- The upper wall of a pump impeller's water passage; it carries the torque from the hub to five blades.
- Datum: the hub's shoulder, 54 mm across, on which it lies. It centres on a 49 mm seat above the shoulder and is welded there.
- The blades, 1.5 mm sheet, are welded under it, from 39 to 70.5 mm radius.
- The water must leave outward and upward, 1.6 mm out for each 1 mm up.
- Above: a nut 69 mm across its corners from +10 mm, and a fixed guide cone at about +45 mm near the blades' outer ends.
- 40 N m at 2975 rpm, in chlorinated water to 80 °C.
- 9,000 a year.

The torque is small for a weld round the hub: 40 N m at 24.5 mm radius is 1.6 kN, and over 1.5 mm sheet this gives about 7 MPa. So 1.5 mm 316 is ample, and it matches the blades for welding.

The shape is a flat middle and a straight cone. The flat lies on the hub's shoulder, with a 49.1 mm hole round the seat. From 31 mm radius the sheet rises 1 mm for each 1.6 mm outward, the direction the water must take. A 6 mm bend joins the two. Close to the hub it stays low and passes well under the nut.

The cone ends at 71.5 mm radius, 1 mm beyond the blades, where it has risen about 25 mm; that leaves ample room below the guide cone.

At 9,000 a year it is blanked, pressed to its cone, trimmed and pierced.

CAD program (OpenSCAD, mm):

```openscad
// Back shroud.

$fn = 240;

SHEET = 1.5;
SLOPE = 1.6;  // of the flow out of an impeller: outward for each step up
HUB_SEAT_R = 24.5;
BACK_KNEE = 31;
BACK_R = 71.5;
BACK_BEND = 6;  // radius of the knee, on the underside

bore_r = HUB_SEAT_R + 0.05;
rise = atan(1 / SLOPE);  // angle of the cone above the horizontal
rim_z = (BACK_R - BACK_KNEE) / SLOPE;

// The knee's arc at radius r, from the flat to the cone
function knee(r, steps = 16) = [
    for (k = [0 : steps])
        let (a = rise * k / steps)
            [BACK_KNEE - BACK_BEND * tan(rise / 2) + r * sin(a), BACK_BEND - r * cos(a)]
];

function reversed(points) = [for (k = [len(points) - 1 : -1 : 0]) points[k]];

rotate_extrude()
    polygon(concat(
        [[bore_r, 0]],
        knee(BACK_BEND),
        [[BACK_R, rim_z], [BACK_R, rim_z + SHEET / cos(rise)]],
        reversed(knee(BACK_BEND - SHEET)),
        [[bore_r, SHEET]]
    ));
```
